Four equal supports hold a robot's lamp tower above its deck. Heights are from the deck's top face.

- The supports stand on a 120 mm square. The plate they carry has its underside at 155 mm.
- At the foot of each, an M5 stud stands 8 mm out of the deck.
- At the top, a countersunk M5 screw comes down through the plate and reaches 11 mm below it.
- A printed drum is lowered over the supports afterwards. Its floor, 5 mm thick, has a 12 mm hole for each.
- Loads: the robot is lifted by its tower with 430 N, shared by four. A person may also push sideways with 30 N, 800 mm above the deck.
- They must be tightened by hand on their studs, without marking the surface.
- Dry indoor air. 200 a year.

A plain round post meets all of this: 10 mm across and 155 mm long, from 6061 aluminium bar, faced to length and tapped M5 at both ends. At 10 mm it passes the drum's holes with 1 mm all round.

The loads are small. Lifting puts 108 N on each post. The sideways push makes 30 × 800 = 24,000 N·mm, which two posts on each side, 120 mm apart, take as 100 N each. Over the 49 mm² left at the cross hole, both together give about 4 MPa. The push also bends each post with 7.5 N × 77.5 mm = 580 N·mm, which adds about 6 MPa.

The threads are 15 mm deep, so neither the stud's 8 mm nor the screw's 11 mm touches bottom. Both ends are tapped alike.

A 3 mm cross hole, 30 mm below the top, takes a tommy bar for tightening, so no pliers touch the post. The ends have a 0.3 mm chamfer.

CAD program (FreeCAD, mm):

```python
"""Tower post."""

import math
import FreeCAD as App
import Part
from FreeCAD import Vector

TAP_DRILL = {3: 2.5, 4: 3.3, 5: 4.2}
DRILL_PAST, POINT = 3, math.tan(math.radians(31))  # drilled depth under a thread; a 118 degree point
PLATE = 5
SHOULDER_Z = 258
DECK_Z = SHOULDER_Z + PLATE
FOOT_Z = 424
FOOT_T = 1
LAMP_PLATE_Z = FOOT_Z - FOOT_T - PLATE
POST_D = 10
POST_EDGE = 0.3
POST_TAP = 15
TOMMY = (3, 30)


def tapped(m, depth):
    """The room of a blind tapped hole that runs down from z = 0."""
    core = TAP_DRILL[m] / 2
    thread = Part.makeCylinder(m / 2, depth, Vector(0, 0, -depth))
    drilled = Part.makeCylinder(core, DRILL_PAST, Vector(0, 0, -depth - DRILL_PAST))
    point = Part.makeCone(0, core, core * POINT, Vector(0, 0, -depth - DRILL_PAST - core * POINT))
    return thread.multiFuse([drilled, point]).removeSplitter()


TOWER_POST = LAMP_PLATE_Z - DECK_Z
length = TOWER_POST

rod = Part.makeCylinder(POST_D / 2, length)
rod = rod.makeChamfer(POST_EDGE, [e for e in rod.Edges if isinstance(e.Curve, Part.Circle)])

hole = tapped(5, POST_TAP)
rod = rod.cut(hole.translated(Vector(0, 0, length)))
rod = rod.cut(hole.rotated(Vector(0, 0, 0), Vector(1, 0, 0), 180))
rod = rod.cut(Part.makeCylinder(TOMMY[0] / 2, 2 * POST_D, Vector(0, -POST_D, length - TOMMY[1]), Vector(0, 1, 0)))

result = rod
Part.show(result)
```
